An infrared receiver looks down through the belly of a toy quadcopter. Light from lamps inside the body must not reach it from above, and a landing on its lens must not push it up into the aircraft.

Datum: middle of the receiver's body, upper face of the belly's floor, z = 0.
- Receiver body: 6.95 (x) × 5.0 (y) mm, its top at z 1.9.
- Three legs, 0.5 mm wide and 2.54 mm apart, leave at the +x end between z 0.35 and 0.65. They lie on a sill whose top is at z 0.35.
- A connector's flat underside is overhead at z 5.9, at least 2.5 mm to every side of the datum except +y, where it ends at 2.4 mm.
- The battery's face stands at y 3.4. A wall rises at y −3.2 and leans away.
- Fitted by hand to the receiver before both go in.
- 100,000 a year.

A soft cap can shut out light and prop the receiver in one piece. I mould it in thermoplastic elastomer coloured with carbon black, which infrared does not pass; some black dyes let it through.

The pocket is up to 0.1 mm smaller than the receiver in length and width, so the boot stays on while both are handled. Side walls and roof are about 0.7 mm thick; in y that gives 6.4 mm, which just fits between the wall and the battery. The rim stands on the belly's floor. At the +x end it is cut back over the sill, with a groove for each leg, so little light gets past them.

A hollow post on the roof, 4.6 mm across with a 2.2 mm hole, reaches z 6.1. The connector squeezes it by 0.2 mm, which takes up tolerances and holds the receiver down. The hole keeps the post soft. Outer faces, pocket and post have draft for a straight pull.

CAD program (build123d, mm):

```python
"""Receiver boot. Its rim stands on the belly's floor, about the middle of the receiver's body."""

import math
from build123d import *

DRAFT = 1
WALL = 0.9
RECEIVER_SIZE = (6.95, 5, 2.8)
RECEIVER_PITCH = 2.54
RECEIVER_LEG = (0.3, 0.5)
RECEIVER_SILL = (RECEIVER_SIZE[2] - RECEIVER_LEG[0]) / 2  # its legs lie on a sill, so far above its face
BOOT_WALL, BOOT_GRIP, BOOT_POST, BOOT_SQUEEZE = 0.7, 0.1, (4.6, 2.2), 0.2  # a black boot shuts the receiver in, and props it against the battery's socket
CASE_H = 9.6
PLUG_H = 3
SOCKET_WALL = 0.7
PLUG_Z = CASE_H - PLUG_H / 2
BASE = (Align.CENTER, Align.CENTER, Align.MIN)


def lean(height, angle=DRAFT):
    return height * math.tan(math.radians(angle))


def boot_room():
    """The pocket that grips the receiver, the rebate for the sill and a groove for each leg."""
    length, width, height = RECEIVER_SIZE
    with BuildPart() as room:
        with BuildSketch(Plane.XY.offset(height - WALL)):
            Rectangle(length - BOOT_GRIP, width - BOOT_GRIP)
        extrude(amount=WALL - height, taper=-DRAFT)
        with Locations((length / 2 - 0.2, 0, 0)):
            Box(2, 2 * width, RECEIVER_SILL - WALL, align=(Align.MIN, Align.CENTER, Align.MIN))
            with GridLocations(0, RECEIVER_PITCH, 1, 3):
                Box(2, RECEIVER_LEG[1], RECEIVER_SILL + RECEIVER_LEG[0] - WALL, align=(Align.MIN, Align.CENTER, Align.MIN))
    return room.part


length, width, height = RECEIVER_SIZE
roof, top = height - WALL + BOOT_WALL, PLUG_Z - PLUG_H / 2 - SOCKET_WALL + BOOT_SQUEEZE
with BuildPart() as boot:
    with BuildSketch():
        RectangleRounded(length + 2 * BOOT_WALL, width + 2 * BOOT_WALL, 0.3)
    extrude(amount=roof, taper=DRAFT)
    with Locations((0, 0, roof)):
        Cone(BOOT_POST[0] / 2, BOOT_POST[0] / 2 - lean(top - roof, 2), top - roof, align=BASE)
        Cone(BOOT_POST[1] / 2, BOOT_POST[1] / 2 + lean(top - roof, 2), top - roof, align=BASE, mode=Mode.SUBTRACT)
    add(boot_room(), mode=Mode.SUBTRACT)

result = boot.part
```
